The end panel of a switchgear lineup has a surge arrester truck of up to 80 kg in its lowest bay. This part is the floor beneath it. Datum: middle of the panel's front face, on the foundation; x right, y back, z up.

- Top face at z 37, rear limit y 1,412.
- Side sheets at x ±397.5, with 6.2 mm holes at z 16: right y 112 and 1,312, left y 88 and 1,288. The next panel's rivet heads, 10.5 mm across, come 1.1 mm through the left side at y 112 and 1,312. Front posts fill the corners beyond x ±335, to y 25.
- Foundation bolts M12: x ±362, y 180 and 1,230.
- Truck rails located at x ±275, y 60 and 600.
- Shutter rods with 8 mm spigots: x ±300, y 681.
- Earthing contact: boss 24 mm, 27 mm deep, at y 350; M8 screws at x ±45. Its lead runs underneath to an M12 bolt on top, at y 1,335.
- The upper truck's earth lead lies on top along x 365, tied at y 470, 790 and 1,130.
- Station cable entries, 32 mm: (−360, 235), (−360, 290), (−290, 1,280).
- Indoors; 200 a year.

All four edges turn down 37 mm and stand on the foundation. That carries the truck and leaves 10 mm under the earthing contact's boss. At 200 a year the sheet is punched with small standard tools and folded from 2.5 mm galvanised steel, which needs paint only at welds.

Four pegs, half-sheared 1.5 mm up, place the rails without a jig. The M8 holes are drawn into collars, which lengthen the thread from 2.5 to 4 mm, about three turns. The rods' spigots get 8.3 mm holes, so each rod stands on its shoulder.

The earthing contact's lead is tied through two pairs of slots and comes up through a 26 × 90 mm slot just ahead of its bolt. The upper truck's lead is tied to three bridges punched up from the sheet. The cable entries are knockouts, closed until they are used. Three ribs 600 mm long stiffen the rear half, where no rails do. The front corners are notched round the posts.

The foundation bolts' 14 mm holes lie in sheet that hangs 34.5 mm above the foundation. Alone it would bend for good at some 5 kN, and an M12 bolt tightened to 40 N m pulls about 17 kN. So a steel tube 34.5 mm long, 30 mm outside and 14 mm inside, is welded on under each of the four holes and stands on the foundation. Its section of 553 mm² bears the pull at about 31 MPa. Zinc paint protects the tubes and their welds.

The part in CadQuery (millimetres):

```python
"""Metering floor."""

import math
import cadquery as cq

FRAME_T = 2.5
COLLAR = 1.5
TIE_BRIDGE, RIB = (30, 6, 5), (12, 4)
PEG, KNOCKOUT = (10, 1.5), (32, 2)  # half-shears: across, high
WIDTH = 800
DEPTH = 1415
HALF = WIDTH / 2
INNER = HALF - FRAME_T
WEB = INNER - 2 * FRAME_T  # cross sheets are flat up to here
POST_X, POST_LIP = 335, 30
FLOOR_Z = 37
STATION_ENTRIES = [(-360, 235), (-360, 290), (-290, 1280)]  # knockouts in the floor, for the glands of two control cables and of the earth
FOUNDATION_BOLTS = [(x, y) for x in (-362, 362) for y in (180, 1230)]
BOLT_TUBE = (30, 14)  # steel tube under each foundation bolt's hole: outside, inside
STAGGER = 12
RIVETS = [(100, 16), (1300, 16)]
DUCT_X = -365
EARTH_TIES = (470, 790, 1130)
LEAD_SLOT = (0, 1250)
EARTH_BAR_Y, EARTH_HOLE = 1335, 13.5
ROD_X = 300
ROD_Y = 681
ROD_SPIGOT = (8, 8)
RAIL_PEGS = [(275, 60), (275, 600)]
BRUSH_Y = 350
BRUSH_BOSS = (24, 27)
BRUSH_SCREWS = [(-45, 0), (45, 0)]
BRUSH_TIES = [(0, 750), (0, 1090)]

under = FLOOR_Z - FRAME_T


def rounds(start, end, d, points):
    """Upright cylinders from start to end."""
    return cq.Workplane("XY", origin=(0, 0, start)).pushPoints(points).circle(d / 2).extrude(end - start)


def windows(size, points):
    """Rectangular cutters through the sheet."""
    return cq.Workplane("XY", origin=(0, 0, under)).pushPoints(points).rect(*size).extrude(FRAME_T)


def half_shears(body, form, points):
    """Pegs or knockouts, pushed up from the top face of the sheet."""
    d, high = form
    return body.union(rounds(FLOOR_Z, FLOOR_Z + high, d, points)).cut(rounds(under, under + high, d, points))


def bridge(side, t):
    """The outside (1) or the underside (-1) of a tie bridge."""
    length, width, height = TIE_BRIDGE
    half = (length + side * t * math.tan(math.radians(22.5))) / 2
    return (
        cq.Workplane("YZ", origin=(-width / 2, 0, 0))
        .polyline([(-half, 0), (half, 0), (half - height, height), (height - half, height)])
        .close()
        .extrude(width)
    )


# sheet folded down at the front and at the back
length = DEPTH - 5
hollow = (
    cq.Workplane("XY", origin=(0, length / 2, 0))
    .box(2 * WEB, length - 2 * FRAME_T, under, centered=(True, True, False))
    .edges("|X and >Z")
    .fillet(FRAME_T)
)
floor = (
    cq.Workplane("XY", origin=(0, length / 2, 0))
    .box(2 * WEB, length, FLOOR_Z, centered=(True, True, False))
    .edges("|X and >Z")
    .fillet(2 * FRAME_T)
    .cut(hollow)
)

# side flanges
flange = (
    cq.Workplane("XZ", origin=(0, DEPTH - 12, 0))
    .moveTo(INNER, 0)
    .lineTo(INNER, FLOOR_Z - 2 * FRAME_T)
    .tangentArcPoint((WEB, FLOOR_Z), relative=False)
    .lineTo(WEB - 10, FLOOR_Z)
    .lineTo(WEB - 10, under)
    .lineTo(WEB, under)
    .tangentArcPoint((INNER - FRAME_T, under - FRAME_T), relative=False)
    .lineTo(INNER - FRAME_T, 0)
    .close()
    .extrude(DEPTH - 12 - (POST_LIP + 4))
)
floor = floor.union(flange).union(flange.mirror("YZ"))

# notches that pass the front posts
notch_x = (POST_X - 0.5 + HALF) / 2
floor = floor.cut(
    cq.Workplane("XY")
    .pushPoints([(-notch_x, (POST_LIP + 3) / 2), (notch_x, (POST_LIP + 3) / 2)])
    .rect(HALF - POST_X + 0.5, POST_LIP + 5)
    .extrude(FLOOR_Z)
)

# rivet holes of 6.2, staggered between the right (1) and left (-1) side, and holes of 12.5 that clear the next panel's rivet heads
for side in (-1, 1):
    for d, way in ((6.2, side), (12.5, -side)):
        floor = floor.cut(
            cq.Workplane("YZ", origin=(side * WEB, 0, 0))
            .pushPoints([(y + way * STAGGER, z) for y, z in RIVETS])
            .circle(d / 2)
            .extrude(side * (HALF - WEB))
        )

floor = floor.cut(rounds(under, FLOOR_Z, EARTH_HOLE, [(0, EARTH_BAR_Y)]))
floor = half_shears(floor, KNOCKOUT, STATION_ENTRIES)
# foundation bolts: the tubes, welded on, carry their pull down to the foundation
tube_d, bolt_hole = BOLT_TUBE
floor = floor.union(rounds(0, under, tube_d, FOUNDATION_BOLTS))
floor = floor.cut(rounds(0, FLOOR_Z, bolt_hole, FOUNDATION_BOLTS))

# stiffening ribs
rib_width, rib_height = RIB
rib = (
    cq.Workplane("XY")
    .placeSketch(
        cq.Sketch()
        .rect(600 + 2 * rib_height, rib_width + 2 * rib_height)
        .vertices()
        .fillet(2 + rib_height)
    )
    .extrude(rib_height, taper=45)
)
for y in (820, 1000, 1180):
    floor = floor.union(rib.translate((0, y, FLOOR_Z))).cut(rib.translate((0, y, under)))

floor = floor.cut(rounds(under, FLOOR_Z, ROD_SPIGOT[0] + 0.3, [(-ROD_X, ROD_Y), (ROD_X, ROD_Y)]))

# pegs that locate the rails, and the seat of the truck's earthing contact, with a pair of slots to each tie of its lead
floor = half_shears(floor, PEG, [(side * x, y) for side in (-1, 1) for x, y in RAIL_PEGS])
floor = floor.cut(rounds(under, FLOOR_Z, BRUSH_BOSS[0] + 2, [(0, BRUSH_Y)]))
screws = [(u, BRUSH_Y + v) for u, v in BRUSH_SCREWS]
floor = floor.union(rounds(under - COLLAR, under, 8 + FRAME_T, screws))
floor = floor.cut(rounds(under - COLLAR, FLOOR_Z, 8, screws))
floor = floor.cut(windows((3, 10), [(x + s, y) for x, y in BRUSH_TIES for s in (-6, 6)]))

floor = floor.cut(windows((26, 90), [LEAD_SLOT]))

# tie bridges
for y in EARTH_TIES:
    floor = floor.union(bridge(1, FRAME_T).translate((-DUCT_X, y, FLOOR_Z)))
    floor = floor.cut(bridge(-1, FRAME_T).translate((-DUCT_X, y, under)))

result = floor
```
